Inside a machine's electrical cabinet, a mounting plate with drives and switchgear hangs in front of the rear wall. Eight identical supports hold it off that wall; design one.

The cabinet's wall is 2 mm steel sheet. The plate is 3 mm thick, and its edge is folded back all round so that it reaches 18 mm behind the plate's front face. That edge must not touch the wall. At the corner supports, the fold's inner face is 27 mm from the screw's axis in both directions.

An M8 × 16 screw comes through the plate from the front, and nobody can reach behind the wall to hold a nut. The loaded plate weighs about 60 kg. A fitter may also push on it with 100 N. The cabinet is dry and indoors. For 24 machines a year we need 192.

The screw can only be turned from the front, so each support carries its own M8 thread and is welded to the cabinet's wall. Mild steel S235 welds well to that sheet. It is a short round piece, turned from bar, drilled and tapped through, and painted together with the cabinet.

The folded edge sets the length. With 17 mm of support and 3 mm of plate, the plate's front is 20 mm from the wall, and the 18 mm edge clears it by 2 mm. The screw then reaches 13 mm into the thread, 1.6 times its diameter, and stops 4 mm short of the wall.

Each support carries about 60 × 9.81 / 8 = 74 N. At 17 mm from the wall that bends its foot with 74 × 0.017 = 1.3 N m. The 40 mm diameter spreads this, and the fitter's push, over the thin sheet. It still leaves 7 mm to the folded edge at the corners.

The part in build123d (millimetres):

```python
"""Panel standoff."""

from functools import cache
from build123d import *

STANDOFF_L = 17


def oblong(us, vs):
    return [(us[0], vs[0]), (us[1], vs[0]), (us[1], vs[1]), (us[0], vs[1])]


def turned(profile, mode=Mode.ADD, edge=0):
    """A sketch of (diameter, z) revolved about z; edge: the chamfer on its square outside corners."""
    points = [Vector(d / 2, z) for d, z in profile]
    sense, outline = normal_of(points).Z, []
    for a, b, c in zip(points[-1:] + points, points, points[1:] + points[:1]):
        into, out = b - a, c - b
        square = edge and b.X and min(into.length, out.length) > 2.5 * edge and into.normalized().cross(out.normalized()).Z * sense > 0.999
        outline += [b - into.normalized() * edge, b + out.normalized() * edge] if square else [b]
    with BuildSketch(Plane.XZ) as sketch:
        Polygon(*outline, align=None)
    revolve(sketch.sketch, Axis.Z, mode=mode)


def sides_of(loop):
    return list(zip(loop, loop[1:] + loop[:1]))


def normal_of(loop):
    return sum((a.cross(b) for a, b in sides_of(loop)), Vector()).normalized()


@cache
def make_ring(bore, outside, width):
    """A bearing ring, washer, spacer or sleeve."""
    with BuildPart() as part:
        turned(oblong((bore, outside), (0, width)))
    return part.part


result = make_ring(8, 40, STANDOFF_L)
```
